We want one reduction gear that works in two neighbouring places of a toy's gearbox, 400,000 a year in all. Each place is a wheel and pinion in one piece, turning free on a fixed 2 mm steel pin, in grease.

Teeth are module 0.5, 20°. A 10-tooth pinion with +0.3 profile shift drives the wheel at 10.5 mm centres, for a 3.2:1 step. The gear's own 10-tooth pinion then drives a wheel with -0.3 shift:

- first place: 32 teeth at 10.5 mm centres, lying 2.4 to 4.2 mm from our wheel's outer face;
- second place: 40 teeth at 12.5 mm centres, 3.3 to 6.0 mm from that face.

Housing faces stand at -0.2 and 6.2 mm. Speeds are 760 and 237 rpm. The heaviest tooth load is 10 N, on the pinion in the second place.

The second place needs a pinion that reaches 6.0 mm from the wheel's face. The first needs the wheel to end before 2.4 mm. A 1.8 mm wheel with 4.2 mm of pinion beyond it satisfies both, so one mould serves both places.

I mould it in acetal, which slides well on steel and on its own kind in grease. Both sets of teeth are formed in the same mould half, which keeps them concentric. The gate goes on the plain face of the wheel.

The wheel has 32 teeth with -0.3 shift and the pinion +0.3. The shifts cancel in every mesh, so the centres stay at 10.5 and 12.5 mm, while the small pinion's teeth get thicker at the root. Its root circle is 3.95 mm across, which leaves 0.9 mm of wall round the 2.1 mm bore. The pinion's tips are long, to keep teeth in contact when the bearings' play is taken up.

The part in FreeCAD (millimetres):

```python
"""Compound gear."""

import math
import FreeCAD as App
import Part
from FreeCAD import Vector

FIT = 0.1  # on the diameter, in the gearbox's bearings
MODULE, SHIFT, BACKLASH, PRESSURE = 0.5, 0.3, 0.1, 20
PINION_ADDENDUM = 1.3
WHEEL_ADDENDUM = 0.8
DEDENDUM = 1.35
PINION_Z = 10
WHEEL_Z = 32
WHEEL_W = 1.8
PINION_W = 4.2
PIN_D = 2


def polar(radius, degrees):
    return Vector(radius * math.cos(math.radians(degrees)), radius * math.sin(math.radians(degrees)), 0)


def post(start, end, d, lead):
    """A round hole along Z, d across, its mouth at start opened by lead."""
    way = math.copysign(1, end - start)
    rows = [(0, start), (d / 2 + lead, start), (d / 2, start + way * lead), (d / 2, end), (0, end), (0, start)]
    face = Part.Face(Part.makePolygon([Vector(r, 0, z) for r, z in rows]))
    return face.revolve(Vector(0, 0, 0), Vector(0, 0, 1), 360)


def gear_face(teeth, shift, addendum):
    """Involute teeth, the first one on +x."""
    pitch = MODULE * teeth / 2
    base, root, tip = pitch * math.cos(math.radians(PRESSURE)), pitch - MODULE * (DEDENDUM - shift), pitch + MODULE * addendum
    low = max(root, base)
    flank = [(r, half_tooth(teeth, shift, r)) for r in (low, 0.6 * low + 0.4 * tip, tip)]
    edges = []
    for k in range(teeth):
        a, b = 360 * k / teeth, 360 * (k + 1) / teeth
        up, down = ([polar(r, a + way * half) for r, half in flank] for way in (-1, 1))
        gap = [down[0], polar(root, a + flank[0][1]), polar(root, b - flank[0][1]), polar(low, b - flank[0][1])]
        edges += [Part.Arc(*up).toShape(), Part.makeLine(up[-1], down[-1]), Part.Arc(*down[::-1]).toShape()]
        edges += [Part.makeLine(p, q) for p, q in zip(gap, gap[1:]) if p.distanceToPoint(q) > 1e-6]
    return Part.Face(Part.Wire(edges))


def half_tooth(teeth, shift, radius):
    """Half the angle that a tooth takes at a radius."""
    pitch, angle = MODULE * teeth / 2, math.radians(PRESSURE)
    there = math.acos(min(pitch * math.cos(angle) / radius, 1))
    thick = MODULE * (math.pi / 2 + 2 * shift * math.tan(angle)) - BACKLASH / 2
    return math.degrees(thick / (2 * pitch) + math.tan(angle) - angle - math.tan(there) + there)


wheel = gear_face(WHEEL_Z, -SHIFT, WHEEL_ADDENDUM).extrude(Vector(0, 0, WHEEL_W))
pinion = gear_face(PINION_Z, SHIFT, PINION_ADDENDUM).extrude(Vector(0, 0, WHEEL_W + PINION_W))
gear = wheel.fuse(pinion).removeSplitter()
gear = gear.cut(post(WHEEL_W + PINION_W, 0, PIN_D + FIT, 0.3))

result = gear
Part.show(result)
```
